We need a cover for the four finger actuators on the back of a hand exoskeleton, 24 a year, indoors. Datum: middle of the lever pivot line; x to the elbow, y to the thumb, z outwards.

- The actuators and their mounts reach y = ±43 at x = 6 and ±33 at x = 47, top at z = 3. Leads run above them, and a circuit board lies behind them, up to x = 62. Levers reach out ahead of x = 6, so the front stays open.
- The hand plate's outer face is an arch of radius 117.6 about z = -142, curling down at both sides. M3 screws come up through it at x = 58.5 (12° and -14.3° round the arch) and x = 24 (-18.6°).
- A plate gusset stands at x = 8 to 15, y = 38, z = -31.
- A 5 mm cable leaves on the little finger's side towards the wrist, in a bushing for a 10 × 9 mm hole in a 1.6 mm panel. Its plug, already crimped on, is 19 mm wide.

Stay below z = 24.

The cover carries little load, so its job is to enclose the drives and hold the cable. At 24 a year it is printed in PETG, standing on its rear wall so that roof and sides grow upwards without support; the spout and the bosses need some.

The wall is 2.2 mm. The sides narrow by 11.4° each towards the wrist, as the actuators do. The arched roof peaks at z = 15, which leaves nearly 10 mm between the actuators and its inner face for leads.

Three bosses, 7.8 mm across and joined to the side walls, take heat-set inserts for the screws from below. A relief in the thumb-side wall clears the gusset by 0.3 mm.

The bushing sits in a round spout that points down and back at the wrist, with a 1.6 mm end wall to suit its grip. The 19 mm plug can't pass a 10 mm hole, so a 1.4 mm slit runs from the hole to the cover's lower edge and the cores are laid in through it.

The model, in CadQuery:

```python
"""Drive cover."""

import math
import cadquery as cq

INSERT_D, INSERT_L = 4, 4
LEAD_IN = 0.3
ARCH_R, ARCH_STEP, FAN_STEP = 142, 9.5, 5.5
SPREAD = [-10, -1, 5.5, 14.5]
BRACKET_W = 15
FLOOR_TOP = -21.4
TENON_SEAT = FLOOR_TOP - INSERT_L
BRACKET_SCREW = 10
PLATE_R = 113.8
PLATE_T = 3.8
KNUCKLE_SKEW = 5
GUSSET, GUSSET_PLAY = (7, 1.5, 4), 0.3  # the hand plate's gusset (length, width, height), and the play round it in the cover's wall
CURLS = (13, 25, 78), (-19, 14, -84)
COVER_Y, COVER_TOP, COVER_REAR, COVER_WALL = -2.2, 15, 65.5, 2.2
COVER_HALF, COVER_TAPER, COVER_LEAN, COVER_CORNER = 50.6, 11.4, 12, 5
COVER_ARCH = (160, 230)
MOUTH_X, MOUTH_RAKE, MOUTH_EDGE = 6, 6, 0.7
SEAM_X, SEAM_W, SEAM_DEPTH = 47.5, 0.5, 0.2
COVER_SCREWS, BOSS_R = [(58.5, 12), (58.5, -14.3), (24, -18.6)], 3.9  # x and angle on the arch
CORE_SLIT = 1.4
BUSH_HOLE = 10
BUSH_FLATS = 9
BUSH_PANEL = 1.6
SPOUT_AT, SPOUT_DOWN, SPOUT_OUT, SPOUT_L, BUSH_ROOM = (53.5, -45.5, -12), 40, 20, 10, 12.4
COVER_BUSH = cq.Location(SPOUT_AT, (0, 1, 0), 90 + SPOUT_DOWN) * cq.Location((0, 0, 0), (1, 0, 0), SPOUT_OUT)


def sin(a):
    return math.sin(math.radians(a))


def cos(a):
    return math.cos(math.radians(a))


def tan(a):
    return math.tan(math.radians(a))


def polar(r, angle, centre=(0, 0)):
    """A point at that angle from straight up, towards the first axis."""
    return (centre[0] + r * sin(angle), centre[1] + r * cos(angle))


def bore(d, depth, lead=LEAD_IN, above=0.6):
    """A hole from z = 0 down, with a lead-in."""
    return (
        cq.Workplane("XZ")
        .polyline([(0, above), (0, -depth), (d / 2, -depth), (d / 2, -lead), (d / 2 + lead, 0), (d / 2 + lead, above)])
        .close()
        .revolve(360, (0, 0, 0), (0, 1, 0))
    )


FLIP = cq.Location((0, 0, 0), (1, 0, 0), 180)
ARCH = (0, -ARCH_R)


def on_arch(x, angle, r):
    return cq.Location((x, 0, -ARCH_R), (1, 0, 0), -angle) * cq.Location((0, 0, r))


SEATS = [
    on_arch(0, (1.5 - k) * ARCH_STEP, ARCH_R)
    * cq.Location((0, 0, 0), (1, 0, 0), (1.5 - k) * (ARCH_STEP - FAN_STEP))
    * cq.Location((0, 0, 0), (0, 0, 1), spread)
    for k, spread in enumerate(SPREAD)
]


def curl_centre(curl):
    return polar(PLATE_R - curl[1], curl[0], ARCH)


def hand_room(height):
    """All that lies under a height over the plate's skin side."""
    thumb, little = [
        [polar(c[1] + height, a, curl_centre(c)) for a in (c[0], math.copysign(60, c[0]), math.copysign(120, c[0]))]
        for c in CURLS
    ]
    return (
        cq.Workplane("YZ", origin=(-20, 0, 0))
        .moveTo(*thumb[0])
        .threePointArc(thumb[1], thumb[2])
        .lineTo(*little[2])
        .threePointArc(little[1], little[0])
        .threePointArc(polar(PLATE_R + height, 0, ARCH), thumb[0])
        .close()
        .extrude(120)
    )


def cover_body(inset):
    """The cover's outer shape, or what lies so far inside it; it runs on past the mouth and into the plate."""
    sections = []
    for x in (-10, COVER_REAR - inset):
        half = COVER_HALF - x * tan(COVER_TAPER) - inset / cos(COVER_LEAN) / cos(COVER_TAPER)
        r = COVER_ARCH[0] + (COVER_ARCH[1] - COVER_ARCH[0]) * x / COVER_REAR
        corners = [(COVER_Y + side * (half + z * tan(COVER_LEAN)), z) for side, z in ((-1, -48), (1, -48), (1, 30), (-1, 30))]
        section = (
            cq.Sketch()
            .polygon(corners + corners[:1])
            .push([(COVER_Y, COVER_TOP - r)])
            .circle(r - inset, mode="i")
            .reset()
            .vertices(">Y")
            .fillet(max(COVER_CORNER - inset, 1))
        )
        sections.append(section.moved(cq.Location((0, 0, x))))
    return cq.Workplane("YZ").placeSketch(*sections).loft(ruled=True)


MOUTH = cq.Plane(origin=(MOUTH_X, COVER_Y, 0), normal=(1, tan(KNUCKLE_SKEW), -tan(MOUTH_RAKE)))


def gusset(play=0.0, ahead=0.0):
    """The hand plate's gusset, or the room round it and ahead of it."""
    length, width, height = GUSSET
    corner = cq.Location((BRACKET_SCREW + length / 2 + play, BRACKET_W / 2 + play, TENON_SEAT))
    return (
        cq.Workplane(cq.Plane(SEATS[0] * corner * cq.Plane.named("YZ").location))
        .polyline([(-width / 3, -height), (width, -height), (-width / 3, height / 3)])
        .close()
        .extrude(-length - play - ahead)
    )


COVER_HEADS = [on_arch(x, angle, PLATE_R) * FLIP for x, angle in COVER_SCREWS]


def bush_seat(wall):
    """Cut-out for a strain relief bushing, in a wall of its grip."""
    return (
        cq.Workplane(origin=(0, 0, 0.5))
        .circle(BUSH_HOLE / 2)
        .extrude(-wall - 0.6)
        .intersect(cq.Workplane().box(BUSH_HOLE, BUSH_FLATS, 10))
    )


def spout(inset):
    """The shape of the cover's spout, or what lies so far inside it."""
    r = BUSH_ROOM / 2 + BUSH_PANEL - inset
    body = (
        cq.Workplane("XZ")
        .moveTo(0, -inset)
        .lineTo(r, -inset)
        .lineTo(r, -SPOUT_L)
        .threePointArc(polar(r, 135, (0, -SPOUT_L)), (0, -SPOUT_L - r))
        .close()
        .revolve(360, (0, 0, 0), (0, 1, 0))
    )
    return cq.Workplane(obj=body.val().moved(COVER_BUSH))


bosses = cq.Workplane()
for x, angle in COVER_SCREWS:
    boss = (
        cq.Workplane(cq.Plane(on_arch(x, angle, PLATE_R)))
        .circle(BOSS_R)
        .extrude(PLATE_T + 7)
        .moveTo(0, math.copysign(4, angle))
        .rect(2 * BOSS_R, 8)
        .extrude(PLATE_T + 7)
    )
    bosses = bosses.union(boss.intersect(cover_body(1)))

# a fine line round the cover, near its rear
seam = cq.Workplane(origin=(SEAM_X, 0, 0)).box(SEAM_W, 120, 80).cut(cover_body(SEAM_DEPTH))

cover = (
    cover_body(0)
    .faces(">X")
    .edges()
    .filter(lambda e: e.Center().z > -45)
    .fillet(2.5)
    .cut(cover_body(COVER_WALL).translate((-0.01, 0, -0.01)))
    .intersect(cq.Workplane(MOUTH).rect(200, 200).extrude(100))
)
cover = (
    cover.faces(cq.selectors.ParallelDirSelector(MOUTH.zDir))
    .edges()
    .filter(lambda e: e.Center().z > -45)
    .fillet(MOUTH_EDGE)
)
cover = (
    cover.cut(seam)
    .union(bosses)
    .cut(hand_room(PLATE_T))
    .cut(gusset(GUSSET_PLAY, ahead=2))
    .union(spout(0).cut(cover_body(1)))
    .cut(spout(BUSH_PANEL))
    .cut(cq.Workplane(obj=bush_seat(BUSH_PANEL).val().moved(COVER_BUSH)))
)

# a slit from the bushing's hole to the lower edge, through which the cable's cores are laid in
slit = (
    cq.Workplane()
    .box(CORE_SLIT, 16, 28, centered=(True, False, False))
    .translate((SPOUT_AT[0] - 2.5, SPOUT_AT[1], SPOUT_AT[2] + 3 - 28))
)
cover = cover.cut(slit)

for head in COVER_HEADS:
    hole = bore(INSERT_D, 5.6).val().moved(head * cq.Location((0, 0, -PLATE_T)))
    cover = cover.cut(cq.Workplane(obj=hole))

result = cover
```
